Design the rear cross-beam of a tracked dumper: it closes the frame's tail and takes the pull when a bogged machine is dragged out.

It sits against the rear edges of two side plates, each 15 mm thick, 928 mm apart over their outer faces. Set zero at the middle of the machine and at the plates' bottom edge; nothing may hang below that edge.

Two towing eyes, 25 mm thick with roots 110 mm high, stand on its rear face, centred 217.5 mm to each side and 60 mm up; their holes lie only 30 mm up. One eye alone may see 300 kN straight back. A slight lasting bend is acceptable then; a failure isn't. Two tail lamps screw in 370 mm to each side, also 60 mm up. Each has an M16 stem 14 mm long, with its cable coming out of the stem's end. 40 a year.

With 300 kN on one eye, 239 mm from the nearer side plate on a span of 913 mm, the beam sees 300 × 0.239 × 0.674 / 0.913 = 53 kNm if the plates give no restraint. I use solid S355 flat bar, 80 mm deep in the direction of pull and 120 mm high, sawn to 928 mm.

Elastically that would be 413 MPa, so the outer fibres yield. Fully plastic, the bar holds 192 cm³ × 325 MPa = 62 kNm, so it may take a small set but doesn't fold. The eyes' holes lie 30 mm below the bar's middle, so the pull also twists it with 300 × 0.03 = 9 kNm, of which 6.6 kNm goes to the nearer plate. That is 37 MPa of shear, and leaves about 61 kNm against the 53. That is the margin I accept for an emergency pull.

The height of 120 mm leaves 5 mm above and below each eye's root for its weld. The lower face is flush with the frame's bottom edge.

For each lamp there is an M16 thread 18 mm deep, and its 14 mm tap drill carries on through the bar, so the cable runs out protected at the front.

The part in CadQuery (millimetres):

```python
"""Bumper. The lamps screw into it, and their leads pass through.

X points forward, Y up and Z to the machine's right. Zero is the middle of the bar's section at its left end:
464 to the left of the machine's middle and 60 above the side plates' bottom edge.
"""

import cadquery as cq


def both(value):
    return value, -value


PITCH = {4: 0.7, 6: 1, 8: 1.25, 10: 1.5, 12: 1.75, 16: 2, 20: 2.5, 24: 3}
FRAME_X = 464
BUMPER = (80, 120)
TAIL_LAMP_X = 370
LAMP_THREAD = 18

result = (
    cq.Workplane("XY")
    .box(*BUMPER, 2 * FRAME_X, centered=(True, True, False))
    .faces("<X")
    .workplane(origin=(0, 0, FRAME_X))
    .pushPoints([(0, x) for x in both(TAIL_LAMP_X)])
    .cboreHole(16 - PITCH[16], 16, LAMP_THREAD)
)
```
